The battery of a hospital delivery robot hangs low between its wheels. Design what carries it. Positions are x aft of the drive axle, y from the middle, z from the floor, in mm.

- Joins two 10 mm steel plates at z 113–123, whose facing edges are at x ±250. The front plate is 396 wide, the rear one 248.
- Battery: 8.5 kg, 182 x 174, standing at x 52–234; jolts of 2 g. Its strap needs an M5 thread at x 34, y 0.
- Two 60 mm square motors, axes at y ±51, z 75, reach from x -58 to -192. Their gearboxes, as square and on the same axes, run on aft to x 30. Motors and gearboxes swing 3° about a line at x 272, z 75.
- Wheels and arms fill the room outboard of y ±130 from x -85 aft, except x 190–244 below z 65.
- Side covers: M6 screws driven inward at x ±230, z 48, onto faces at y ±227.
- Ground clearance at least 20.
- 150 a year.

The battery should lie as low as the clearance allows, so this is a folded trough with its underside at z 25. I use 3 mm S235, laser-cut and bent, because it welds straight to the two plates. The end walls rise to z 118, half-way up the plates' edges, which leaves a step for the weld.

The front is 380 mm wide. From x -95 aft the trough narrows to 248 mm, which clears wheels and arms.

At 3° a motor's far end sinks 464 x 0.052 = 24 mm, from z 45 to about 21. That is below the floor sheet, so each motor gets a window of 200 x 72 mm, from x -195 to 5. Its front edge is the edge of the front outriggers' strip, and stays about 5 mm clear of the dipped motor's end.

Four outriggers, 48 mm wide, run out from the floor and turn up to z 60. The aft pair uses the gap under the arms. Each has an 8.7 mm hole for an M6 clinch nut, and the strap's M5 nut has a 6.4 mm hole. Four 5.5 mm holes hold the well down while its edges are broken.

CAD program (CadQuery, mm):

```python
"""Well."""

import cadquery as cq

SIDES = (-1, 1)
CLEAR = {3: 3.4, 4: 4.5, 5: 5.5, 6: 6.6, 8: 9}  # clearance holes, ISO 273 medium
CLINCH = {4: (5.4, 7.9, 2), 5: (6.4, 8.7, 2), 6: (8.7, 11, 4)}  # self-clinching nuts: hole, body, height
CUP_X = 230
CUP_Z = 48
CUP_Y = 227
CASTOR_H = 113
BRIDGE_T = 10
STRAP_SCREW_XS = (34, 262)
WELL_END, WELL_Z, WELL_T, WELL_HALF, WELL_WAIST, WELL_ARCH = 250, 25, 3, 190, 124, -95
WELL_HOLES = (360, 210)  # by these the well is screwed down while its edges are broken
MOTOR_WAY_XS, MOTOR_WAY_W = (-205, 5), 72  # the motors dip through the well's floor
WELL_TOP, EAR_XS, EAR_TOP = CASTOR_H + BRIDGE_T / 2, (195, 243), 60
ARM_Y = 141
ELBOW = 90


def folded(plane, half, top, t=WELL_T):
    """The section of a sheet folded up at both ends, bent to an inside radius of its thickness."""
    return (
        plane.moveTo(-half, top)
        .lineTo(-half, WELL_Z + 2 * t)
        .tangentArcPoint((2 * t, -2 * t))
        .lineTo(half - 2 * t, WELL_Z)
        .tangentArcPoint((2 * t, 2 * t))
        .lineTo(half, top)
        .lineTo(half - t, top)
        .lineTo(half - t, WELL_Z + 2 * t)
        .tangentArcPoint((-t, -t))
        .lineTo(-half + 2 * t, WELL_Z + t)
        .tangentArcPoint((-t, t))
        .lineTo(-half + t, top)
        .close()
    )


well = folded(cq.Workplane("XZ"), WELL_END, WELL_TOP).extrude(WELL_HALF, both=True)

# room for the wheels and swing arms
arches = (
    cq.Workplane("XY", origin=(WELL_ARCH + WELL_END, 0, 0))
    .rarray(1, 2 * (WELL_WAIST + 60), 1, 2)
    .rect(2 * WELL_END, 120)
    .extrude(WELL_TOP)
    .edges("|Z")
    .fillet(15)
)
motor_ways = (
    cq.Workplane("XY", origin=(sum(MOTOR_WAY_XS) / 2, 0, WELL_Z))
    .rarray(1, 2 * (ARM_Y - ELBOW), 1, 2)
    .rect(MOTOR_WAY_XS[1] - MOTOR_WAY_XS[0], MOTOR_WAY_W)
    .extrude(WELL_T)
    .edges("|Z")
    .fillet(8)
)
floor = cq.Workplane("XY", origin=(0, 0, WELL_Z))
strap_hole = floor.center(STRAP_SCREW_XS[0], 0).circle(CLINCH[5][0] / 2).extrude(WELL_T)
screw_holes = (
    cq.Workplane("XY", origin=(0, 0, WELL_Z))
    .rarray(*WELL_HOLES, 2, 2)
    .circle(CLEAR[5] / 2)
    .extrude(WELL_T)
)
well = well.cut(arches).cut(motor_ways).cut(strap_hole).cut(screw_holes)

# outriggers for the side covers; their strips cross the floor, and the front one closes the motor windows ahead of x -195
for start in (-EAR_XS[1], EAR_XS[0]):
    ear = folded(cq.Workplane("YZ", origin=(start, 0, 0)), CUP_Y, EAR_TOP).extrude(EAR_XS[1] - EAR_XS[0])
    well = well.union(ear)

cup_holes = (
    cq.Workplane("XZ")
    .pushPoints([(i * CUP_X, CUP_Z) for i in SIDES])
    .circle(CLINCH[6][0] / 2)
    .extrude(CUP_Y, both=True)
)
result = well.cut(cup_holes)
```
